Thirty magnets of an outer-rotor motor need a seat that also closes their magnetic circuit.
- Magnets: 26 mm long, 2.45 mm thick, glued with a 0.05 mm film. Their inner faces must lie at a radius of 43 mm.
- Flux: each stator tooth inside is 4 mm wide and works at up to 1.8 T. Half of its flux returns each way round this part.
- Outside is an aluminium rim with a 96 mm bore (JS7) and a shoulder at its end. The part goes in from the other side and must not turn under 6 N m.
- The rim warms to 87 °C, and the air is damp at times.
- Yearly need: 1,500.

The flux needs iron, so this is mild steel, turned from tube and zinc plated against damp. The magnets and their glue put the bore at 91 mm. The rim then leaves a wall of 2.55 mm, which carries 4 × 1.8 / 2 / 2.55 = 1.4 T, below saturation.

The outside is 96.1 mm, a 0.1 mm press. Aluminium outgrows steel by about 0.0011 mm per kelvin at this diameter. The nominal press lasts for some 90 K, but tolerances can cut that to 58 K, near 80 °C. Retaining compound therefore backs it up. The surface stays smooth: knurls would load so thin a wall unevenly and disturb the air gap.

The ring is 26 mm long, like the magnets. All four edges have 0.4 mm chamfers, so it starts cleanly in the rim and either end can go first.

CAD program (CadQuery, mm):

```python
"""Magnet ring."""

import cadquery as cq

LEAD_IN = 0.4  # chamfer on all four edges
SHEET_T = 0.5
SHEETS = 52
STACK_L = SHEETS * SHEET_T
RING_BORE = 91
RING_PRESS = 0.1
RIM_BORE = 96

result = (
    cq.Workplane("XY")
    .circle((RIM_BORE + RING_PRESS) / 2)
    .circle(RING_BORE / 2)
    .extrude(STACK_L)
    .edges("%CIRCLE")
    .chamfer(LEAD_IN)
)
```
